- Turns the driving drum of a crate conveyor. Distances run from the drum's middle.
- Drum: two end discs, bored 22.3, centred 215 mm to each side and welded on.
- Right end: a bearing with a 20 mm bore, from 243 to 275 mm, held by its own grub screws.
- Left end: a gear motor's hollow shaft, bore 20 with a 6 mm keyway, from 243 to 328 mm. It also serves as the bearing on that side.
- Both units are pushed on from outside by hand.
- Between drum and units the shaft passes through the conveyor's sides, from 238 to 242 mm, in slots 24 mm high.
- Torque: 12 N m, 24 at the peak, at 100 rpm. Belt pull: up to 2 kN on the drum.
- Hosed daily; 40 a year.

Both units slide on by hand, so the ends are turned to 19.9 mm for their 20 mm bores. The middle is 35 mm thick for the discs, out to 230 mm on each side. Beyond it the shaft is 22 mm thick up to its shoulders at 243 mm, which set the drum's place between the two units.

On the left the shaft ends at 327 mm, 1 mm inside the hollow shaft. A screw in its M8 thread pulls a washer against the hollow shaft's end and so clamps that against the shoulder. On the right it ends flush with the bearing.

The belt puts 1 kN on each disc. The bearing's middle is 44 mm away and the hollow shaft's 70, so the left side is worse: 70 N m, which on a 22 mm middle would be 67 MPa. As the shaft turns, this reverses: a range of 134 MPa, right at the disc's weld. Such a weld stands a range of about 80 MPa for 2 million turns; at 134 it can crack after 430,000, or some 70 hours of running. So the middle is 35 mm thick. The range at the weld is then 33 MPa, which it stands for good. From 230 mm to the shoulders the shaft is 22 mm thick, to pass the conveyor's sides, with a 2 mm radius at the step. No weld lies out there: 55 N m at the step and 42 N m at the shoulder make 53 and 54 MPa. Even if a sharp corner multiplies that by 2.5, it is 135, and plain 304 stands about 200.

The discs' designer is asked for bores of 35.3 mm instead of 22.3. The conveyor's tail drum has the same discs, so its shaft's designer is asked for the same 35 mm middle.

A key of 6 x 4 x 32 mm carries the torque. Its round ends leave 26 mm of straight side, and the shaft's curve leaves the seat's wall only 1.5 mm high there, so at 24 N m the seat sees about 71 MPa. A 14 mm key has only 8 mm of straight side, and would bring that to 230, above the 200 or so at which 304 yields.

Bright bar of stainless 304 suits the hosing and welds to the discs.

CAD program (build123d, mm):

```python
"""Drive shaft. The origin is the drum's middle, and +z runs to the left end, where the gear motor sits."""

import math
from dataclasses import dataclass, replace
from functools import cache
from build123d import *

UP = Location()
RIGHT = Plane.YZ.location
CUT = Mode.SUBTRACT
PITCH = {3: 0.5, 4: 0.7, 5: 0.8, 6: 1, 8: 1.25, 10: 1.5, 12: 1.75, 16: 2}
WASHERS = {12: (13, 24, 2.5), 16: (17, 30, 3)}  # ISO 7089, 300 HV: bore, outside, thickness
KEYS = {12: (4, 1.8), 14: (5, 2.3), 20: (6, 2.8), 35: (10, 3.3), 40: (12, 3.3), 45: (14, 3.8), 80: (22, 5.4)}  # DIN 6885-1, by shaft: key width, depth in the hub
LEAD_IN = 0.5  # chamfer of seats and spigots
SLIP_FIT = 0.1


@dataclass(frozen=True, eq=False)
class Screws:
    """A set of like screws. Each place lies under a head, with z away from the work; the thread begins after the grip."""
    size: int
    length: int
    grip: float
    places: list
    kind: str = "Screw"

    def on(self, *frames):
        return replace(self, places=[frame * place for frame in frames for place in self.places])

    def seen_from(self, frame):
        return self.on(frame.inverse())

    @property
    def under_washers(self):
        """The same holes, from the face that the washers lie on."""
        thickness = WASHERS[self.size][2]
        return replace(self, grip=self.grip - thickness, places=[place * Pos(0, 0, -thickness) for place in self.places])


KEY_LENGTHS, KEY_SEATS, KEY_HEIGHT = {12: 10, 20: 14}, {12: 2.4, 20: 2}, 4  # by shaft: length, depth of the seat; the 20 mm shaft takes a low key, 6 x 4, not the 6 x 6 of DIN 6885-1
DRUM_SHAFT = 20
DRUM_AXLE = 22
DRUM_MIDDLE, MIDDLE_END, STEP_RADIUS = 35, 230, 2  # the discs are welded to the thick middle, which ends short of the conveyor's sides
CONVEYOR_INSIDE = 238
CONVEYOR_SHEET = 4
CONVEYOR_OUTSIDE = CONVEYOR_INSIDE + CONVEYOR_SHEET
UNIT_WIDTH = 33
GEARBOX_FACE = 86
SHAFT_END, DRIVE_SHAFT_END = CONVEYOR_OUTSIDE + UNIT_WIDTH, CONVEYOR_OUTSIDE + GEARBOX_FACE - 1
END_WASHER = (23, 4)  # DIN 6340
END_SCREW = Screws(8, 16, END_WASHER[1] + 1, [Pos(0, 0, DRIVE_SHAFT_END + END_WASHER[1] + 1)], "Button screw")


def outline(points):
    """A face with corners (x, y), or (x, y, radius) where they are rounded."""
    spots, marks = [Vector(*p[:2]) for p in points], []
    for k, (point, here) in enumerate(zip(points, spots)):
        if len(point) == 2:
            marks.append((here, here, None))
            continue
        back, ahead = (spots[k - 1] - here).normalized(), (spots[(k + 1) % len(spots)] - here).normalized()
        half = math.radians(back.get_angle(ahead)) / 2
        reach, crown = point[2] / math.tan(half), point[2] / math.sin(half) - point[2]
        marks.append((here + back * reach, here + ahead * reach, here + (back + ahead).normalized() * crown))
    edges = []
    for (start, end, crown), following in zip(marks, marks[1:] + marks[:1]):
        if crown is not None:
            edges.append(Edge.make_three_point_arc(start, crown, end))
        if (following[0] - end).length > 1e-6:
            edges.append(Edge.make_line(end, following[0]))
    return Face(Wire(edges))


def rectangle(x0, x1, y0, y1, *radius):
    return [(x0, y0, *radius), (x1, y0, *radius), (x1, y1, *radius), (x0, y1, *radius)]


def centred(width, height, *radius):
    return rectangle(-width / 2, width / 2, -height / 2, height / 2, *radius)


def inset(points, wall):
    """The outline of a hollow, for corners that run counter-clockwise."""
    spots, out = [Vector(*p[:2]) for p in points], []
    for k, (point, here) in enumerate(zip(points, spots)):
        a, b = (here - spots[k - 1]).normalized(), (spots[(k + 1) % len(spots)] - here).normalized()
        shift = Vector(-a.Y - b.Y, a.X + b.X) * (wall / (1 + a.dot(b)))
        out.append((here.X + shift.X, here.Y + shift.Y, *(max(r - math.copysign(1, a.cross(b).Z) * wall, 1) for r in point[2:])))
    return out


def slab(points, z0, z1, at=UP, mode=Mode.ADD, draft=0, edge=0):
    """An outline extruded from z0 to z1; it narrows toward z1 by the draft, and its edge there is rounded."""
    start = Pos(0, 0, z0) * outline(points)
    if draft:
        end = Pos(0, 0, z1) * outline(inset(points, abs(z1 - z0) * math.tan(math.radians(draft))))
        solid = Solid.make_loft([start.outer_wire(), end.outer_wire()], ruled=True)
    else:
        solid = Solid.extrude(start, (0, 0, z1 - z0))
    if edge:
        solid = solid.fillet(edge, [e for e in solid.edges() if abs(e.center().Z - z1) < 1e-3])
    add([place * solid for place in several(at)], mode=mode)


def several(at):
    return at if isinstance(at, list) else [at]


def rod(diameter, z0, z1, at=UP, mode=Mode.ADD):
    with Locations(*several(at)), Locations((0, 0, (z0 + z1) / 2)):
        Cylinder(diameter / 2, abs(z1 - z0), mode=mode)


def hole(diameter, z0, z1, at=UP):
    rod(diameter, z0, z1, at, CUT)


def turned(profile, at=UP, mode=Mode.ADD):
    """A profile of (radius, z) revolved about z."""
    solid = revolve(Plane.XZ * outline(profile), Axis.Z, mode=Mode.PRIVATE)
    add([place * solid for place in several(at)], mode=mode)


def thread_end(screws):
    return screws.length + math.ceil(1.5 * PITCH[screws.size])


def tapped_holes(screws, depth=0):
    hole(screws.size, -screws.grip - depth if depth else -thread_end(screws), -screws.grip, screws.places)


def key_place(shaft, z):
    """The floor of the key's seat, on the shaft's +x side."""
    return Pos(shaft / 2 - KEY_SEATS[shaft], 0, z) * RIGHT


def key_outline(shaft, length=0):
    return centred(KEYS[shaft][0], length or KEY_LENGTHS[shaft], KEYS[shaft][0] / 2)


def key_seats(shaft, stations, length=0):
    slab(key_outline(shaft, length), 0, KEY_HEIGHT, [key_place(shaft, z) for z in stations], CUT)


def stepped_shaft(diameter, ends, collar, collar_ends):
    r, (z0, z1), (c0, c1) = diameter / 2, ends, collar_ends
    return [(0, z0), (r - LEAD_IN, z0), (r, z0 + LEAD_IN), (r, c0), (collar / 2, c0), (collar / 2, c1), (r, c1), (r, z1 - LEAD_IN), (r - LEAD_IN, z1), (0, z1)]


DRIVE_KEY, DRIVE_KEY_LENGTH = DRIVE_SHAFT_END - 40, 32  # longer than the usual key, whose seat would yield at the peak torque
DRIVE_SHAFT, TAIL_SHAFT = (stepped_shaft(DRUM_SHAFT - SLIP_FIT, (-SHAFT_END, end), DRUM_AXLE, (-CONVEYOR_OUTSIDE - 1, CONVEYOR_OUTSIDE + 1)) for end in (DRIVE_SHAFT_END, SHAFT_END))
# The thick middle goes in between the two shoulders
DRIVE_SHAFT[5:5] = [(DRUM_AXLE / 2, -MIDDLE_END, STEP_RADIUS), (DRUM_MIDDLE / 2, -MIDDLE_END), (DRUM_MIDDLE / 2, MIDDLE_END), (DRUM_AXLE / 2, MIDDLE_END, STEP_RADIUS)]


@cache
def make_drive_shaft():
    with BuildPart() as part:
        turned(DRIVE_SHAFT)
        key_seats(DRUM_SHAFT, [DRIVE_KEY], DRIVE_KEY_LENGTH)
        tapped_holes(END_SCREW)
    return part.part


result = make_drive_shaft()
```
